- Lid of a drone's flight controller box, which also carries three aerials and acts as their ground plane.
- Datum: centre of the box.
- Box: 108 × 108 mm outside, corners 7 mm, wall 3 mm. A foam strip lies on its rim.
- Four bosses at (±47, ±47) stand 2 mm above the rim and stop the lid; 3.5 mm tapping screws with sealing washers.
- Centre: a mast with an M10×1 stud 11 mm long and a 14 mm shoulder, nut 5 mm thick.
- Two whip aerials on the x axis, leaning outward. Necks M6, 9 mm long, nuts 3.2 mm thick, feet 13 mm across. Mast and whips go in with sealant.
- Rain, vibration. 20 a year.

A ground plane has to be metal, so the lid is one aluminium sheet instead of plastic with a plate on top. I use 3 mm 5052. It stays flat between the corner screws, so the foam is squeezed evenly, and it leaves enough of each aerial's neck for its nut.

The outline copies the box, 108 mm square with 7 mm corners, so no ledge holds water. The corner holes are 3.9 mm.

The mast's hole is 10.5 mm, in the middle. The whips go 38 mm to either side, in 6.6 mm holes. Their feet then stand 24.5 mm clear of the mast's shoulder, and their nuts clear the box's wall by about 7 mm when the lid goes on. The plate is laser-cut and anodised. Anodised all over, it would miss its job as a ground plane, because the layer insulates it from the aerials. So I have the underside masked round their holes before anodising, 20 mm across at the mast and 14 mm at each whip, and the nuts seat on bare metal. These spots lie inside the box, out of the rain. The sealant goes under the mast's shoulder and the whips' feet, on top, and stays off them. The mast is anodised too, so I ask its designer to mask the M10×1 threads at both its ends; otherwise the layer there would still cut its aerial off from the plate.

CAD program (CadQuery, mm):

```python
"""Aerial plate. Lid of the avionics box and ground plane of the aerials."""

import cadquery as cq

CLEARANCE = {3: 3.4, 4: 4.5, 5: 5.5, 6: 6.6, 8: 9}
DECK_T = 3
AVIONICS = (108, 108, 76)
AVIONICS_BOSS = 47
WHIP_AT = 38

AVIONICS_CORNERS = [(x, y) for x in (-AVIONICS_BOSS, AVIONICS_BOSS) for y in (-AVIONICS_BOSS, AVIONICS_BOSS)]

plate = (
    cq.Workplane("XY")
    .rect(*AVIONICS[:2])
    .extrude(DECK_T)
    .edges("|Z")
    .fillet(7)
)
plate = plate.cut(cq.Workplane("XY").pushPoints(AVIONICS_CORNERS).circle(3.9 / 2).extrude(DECK_T))
# Masked before anodising, on the underside (z = 0): 20 across round the mast's hole and 14 round each whip's, where the nuts need bare metal
plate = plate.cut(cq.Workplane("XY").circle(10.5 / 2).extrude(DECK_T))
plate = plate.cut(
    cq.Workplane("XY").pushPoints([(-WHIP_AT, 0), (WHIP_AT, 0)]).circle(CLEARANCE[6] / 2).extrude(DECK_T)
)

result = plate
```
